The round nose of a tidal rotor comes off whenever the hub's screws have to be reached, and this piece joins it to the fixed barrel behind. Both are shells of 593.65 mm inside radius that butt at one plane, the datum. Two opposite openings of 712 mm diameter, centred on that plane, let the blades out, and one piece sits midway between them on each side. The nose is 6.35 mm thick, weighs about 110 kg, and has three 13.5 mm holes for M12 x 20 bolts, 28 mm ahead of the plane, at -28°, 0° and 28° from the middle. It turns at 25 rpm, flooded with sea water, and its steel, this piece included, gets 0.36 mm of paint on every face after welding. Four are needed a year.

No hand reaches inside the closed nose, so the threads must be fixed there. The band bridges the joint from within: it is welded to the barrel, and the nose slides over its front half and is bolted from outside.

It is S355 plate, cut flat, rolled and tapped. A bolt has 13.65 mm left after the nose's wall, and 12.15 mm after the gap behind it, so 12.7 mm plate uses all of it, about one diameter of thread.

The outside radius is 592.15 mm, 1.5 mm inside the shells. A gap of 0.1 mm would suit the weld but not the nose: the paint on the two facing surfaces takes 0.72 mm, and the nose would not slide on. Of the 1.5 mm, 0.78 mm is left once all is painted. The fillet welds to the barrel have to bridge the gap, so their legs are made 1.5 mm longer. The band is 100 mm wide, half on each side of the joint, which together with the bolts also centres the nose, to about 0.8 mm. Between the blade openings there are about 106° of rim; an arc of 80° stays 13° clear of each and still holds the outer bolts 12° from its ends.

CAD program (OpenSCAD, mm):

```openscad
// Spinner band.

$fn = 96;
ARC_FN = 720;  // for the large radii

T6 = 6.35;
T13 = 12.7;
SPINNER_R = 600;
BAND_GAP = 1.5;  // to the shells; the paint on nose and band takes 0.72 of it
BAND_L = 100;
BAND_ANGLE = 80;
SPINNER_SCREWS = [-28, 0, 28];  // degrees from the middle of each band
SPINNER_SCREW_Z = 28;

module radial_holes(radius, d, z, angles, reach = 60) {
    for (a = angles)
        translate([0, 0, z])
            rotate([0, 0, a])
                translate([radius, 0, 0])
                    rotate([0, 90, 0])
                        cylinder(d = d, h = reach, center = true);
}

// The section of a rolled plate, with the middle of its arc on +x.
module arc_section(radius, wall, angle) {
    intersection() {
        difference() {
            circle(radius, $fn = ARC_FN);
            circle(radius - wall, $fn = ARC_FN);
        }
        polygon(concat(
            [[0, 0]],
            [for (k = [-2:2]) 2 * radius * [cos(k * angle / 4), sin(k * angle / 4)]]
        ));
    }
}

SPINNER_IN = SPINNER_R - T6;

difference() {
    linear_extrude(BAND_L, center = true)
        arc_section(SPINNER_IN - BAND_GAP, T13, BAND_ANGLE);
    radial_holes(SPINNER_R, 12, -SPINNER_SCREW_Z, SPINNER_SCREWS);
}
```
